Between the deck of a round robot and its removable front shell panel runs an open groove that looks unfinished and collects small things. Fill it with a trim piece.

- Groove floor: a flat metal ledge from radius 250 to 259.84 mm, 10 mm below the panel's upper edge. It is flat to 73.7° on each side of the nose; there its ends begin to bend up, with an inside radius of 1.9 mm, to 8.5 mm above the floor.
- Outer wall: the panel, inside radius 259.84 mm.
- Inner side: the deck's rim, radius 249 mm. The panel, with the trim on it, is pushed in and pulled out past this rim at each service.
- No load; it needn't seal.
- 200 a year, indoors.

Nothing loads the trim, but it may rub the deck at each service, so it should give rather than scratch. Black foam does that, and a steel-rule die cuts the whole arc from sheet in one stroke. The piece is bonded to the ledge.

Its inner edge is at radius 249.5. That covers the ledge's metal edge by 0.5 and leaves 0.5 to the deck, so the panel slides without dragging the foam off.

The height is 8: just under the ledge's upturned ends, which hide the foam's cut faces, and 2 below the panel's edge, where passing hands don't catch it. The arc stops at 73.7°, where the bends begin; any longer and the foam would ride up on the bend.

The part in CadQuery (millimetres):

```python
"""Front edging."""

import math
import cadquery as cq

SHEET_T = 1.9  # sheet of brackets and ribs
SKIN_T = 2.66  # aluminium of the shell


def polar(r, a):
    return (r * math.sin(math.radians(a)), -r * math.cos(math.radians(a)))


SHELL_R = 262.5
SHELL_IN = SHELL_R - SKIN_T
FRONT_END = 75.6
FRONT_HALF = FRONT_END
RIB_IN = 250
RIB_SETBACK = 1
EDGING_H = 8


def make_band(r0, r1, a0, a1, height):
    """A piece of a ring round the robot's axis."""
    mid = (a0 + a1) / 2
    return (
        cq.Workplane("XY")
        .moveTo(*polar(r0, a0))
        .lineTo(*polar(r1, a0))
        .threePointArc(polar(r1, mid), polar(r1, a1))
        .lineTo(*polar(r0, a1))
        .threePointArc(polar(r0, mid), polar(r0, a0))
        .close()
        .extrude(height)
    )


def rib_half(half, setback):
    """Half the angle of a rib's flat part, between its two bends."""
    return half - setback - math.degrees(2 * SHEET_T / RIB_IN)


FRONT_RIB = rib_half(FRONT_HALF, RIB_SETBACK)
half = FRONT_RIB

result = make_band(RIB_IN - 0.5, SHELL_IN, -half, half, EDGING_H)
```
